- One feed must reach two leg actuators on a folding panel of a small robot that works in fresh water. Each draws 0.08 A.
- Measure from the middle of the body's edge, where a bend of 1.8 mm radius starts. x runs along the edge.
- The feed is a foil 1.2 mm wide, soldered on at x = −1.8, between 0.1 and 1.3 mm inside the edge.
- The two solder lands lie beyond the bend, at x = ±4.5, in the first 0.9 mm of the panel. Each is 0.8 mm wide.
- At the bend, openings 2.4 mm wide are free at x = ±4.5. Between them a hinge film is in the way.
- Another conductor runs parallel to the edge, with its near side 2.5 mm inside it.
- The panel swings through up to 90° some thousands of times.
- Yearly need: 10.

The feed has to split before the bend, because only two openings pass it. So the track is a fork: a bar 11 mm long and 1.2 mm wide just inside the edge, with a tab at each end. The bar lies exactly under the feed's solder land and leaves 1.2 mm to the parallel conductor.

The tabs are 2 mm wide and clear their openings by 0.2 mm on each side. They follow the 1.8 mm bend and end 0.9 mm down the panel, over the lands.

Rolled copper of 0.022 mm strains by only 0.6% round the bend (0.011 / 1.81), which suits repeated folding. Foil of 0.05 mm would strain by 1.4%.

It is laser-cut flat, then folded. Flexible varnish on faces and edges keeps current out of the water. The solder lands are left bare for soldering, and the finished joints are brushed over with the same varnish.

The model, in OpenSCAD:

```openscad
// Supporter track, folded. The middle of the body's edge is at (0, -9.5, 21.2);
// +Y points inside the edge, and the panel hangs toward -Z.

$fn = 96;

TRACK_T = 0.022;  // rolled copper of the tracks that bend with a fold
SHEET = 0.2;  // polyester of the body's sheet, on which the track lies
STAND_H = 21;
LOWER_W = 19;
DECK_Z = STAND_H + SHEET;  // top of the body's sheet
FOLD_R = 1.8;
// centre of the fold's arc
FOLD_Y = LOWER_W / 2;
FOLD_Z = DECK_Z - FOLD_R;
LAP_L = 0.9;
SUPPORTER_X = 4.5;
TRACK_W = 1.2;
TAB_W = 2;
TRACK_END_Z = FOLD_Z - LAP_L;
SUPPORTER_Y = 8.8;

// Points of the bend, from angle a0 to a1 about the fold's centre.
function bend(r, a0, a1) =
    let (n = $fn / 4)
    [for (i = [0:n]) let (a = a0 + (a1 - a0) * i / n)
        [-FOLD_Y + r * cos(a), FOLD_Z + r * sin(a)]];

// The section of a tab that runs off the body, round the bend and down to the height bottom.
module fold_section(radius, thickness, lap, bottom) {
    polygon(concat(
        [[-FOLD_Y + lap, FOLD_Z + radius + thickness]],
        bend(radius + thickness, 90, 180),
        [[-FOLD_Y - radius - thickness, bottom],
         [-FOLD_Y - radius, bottom]],
        bend(radius, 180, 90),
        [[-FOLD_Y + lap, FOLD_Z + radius]]
    ));
}

// A track along the body from x0 to x1, with a tab over the fold at each x of tabs.
module folded_track(y, x0, x1, tabs, width) {
    union() {
        translate([x0, -y - TRACK_W / 2, DECK_Z])
            cube([x1 - x0, TRACK_W, TRACK_T]);
        for (x = tabs)
            translate([x, 0, 0])
                rotate([90, 0, 90])
                    linear_extrude(height = width, center = true)
                        fold_section(FOLD_R, TRACK_T, FOLD_Y - y, TRACK_END_Z);
    }
}

folded_track(SUPPORTER_Y, -SUPPORTER_X - TAB_W / 2, SUPPORTER_X + TAB_W / 2,
             [-SUPPORTER_X, SUPPORTER_X], TAB_W);
```
